A drone's landing leg is a pair of thin lattice plates that close toward the foot, each leaning 1.9 degrees. At the knee something has to hold them apart, so that they work as one leg and don't buckle singly.

On the bolt's axis the plates' inner faces are 19.3 mm apart. An M3 bolt with a lock nut passes through both and squeezes them onto your part. Each plate offers a round land 10 mm across there, with open lattice around it. It lives outdoors, takes knocks from rough landings, and should weigh next to nothing. There are four legs on an aircraft and twenty aircraft a year, so 80 pieces.

The part is a short strut in compression, so a plain tube does. At 80 a year I sinter it in PA12, which needs no tooling and makes the sloping ends for nothing.

The tube is 8 mm outside, which keeps it 1 mm inside the plates' 10 mm lands. The bore is 3.4 mm, a free fit on the M3 bolt. That leaves 41 mm² of nylon under the bolt's squeeze.

It is 19.3 mm long on its axis. Both ends are cut at 1.9 degrees, so the plates bear on the whole ring. Square ends would touch at one edge only and bend the plates when the bolt is tightened. The slope means that it has a right way up: the shorter side faces the foot. It is printed with the bore upright, which keeps the hole round.

CAD program (FreeCAD, mm):

```python
"""Knee spacer."""

import math
import FreeCAD as App
import Part
from FreeCAD import Vector

CLEAR_M3 = 3.4
ARM_Z = 352
CLAMP_H = 13
LEG_LEAN = 1.9
LEG_KNEE = 266
LEG_CLAMP_H = 12.5
LEG_SPACER_D = 8


def leg_half_gap(z):
    return LEG_CLAMP_H + (z - ARM_Z) * math.tan(math.radians(LEG_LEAN))


def make_leg_spacer(z):
    start = Vector(0, -CLAMP_H, 0)
    axis = Vector(0, 1, 0)
    tube = Part.makeCylinder(LEG_SPACER_D / 2, 2 * CLAMP_H, start, axis)
    tube = tube.cut(Part.makeCylinder(CLEAR_M3 / 2, 2 * CLAMP_H, start, axis))

    # The space between the two leaning legs
    h = LEG_SPACER_D
    low = leg_half_gap(z - h)
    high = leg_half_gap(z + h)
    profile = Part.makePolygon([
        Vector(-h, -low, -h),
        Vector(-h, low, -h),
        Vector(-h, high, h),
        Vector(-h, -high, h),
        Vector(-h, -low, -h),
    ])
    gap = Part.Face(profile).extrude(Vector(2 * h, 0, 0))
    return tube.common(gap)


knee_spacer = make_leg_spacer(LEG_KNEE)

result = knee_spacer
Part.show(result)
```
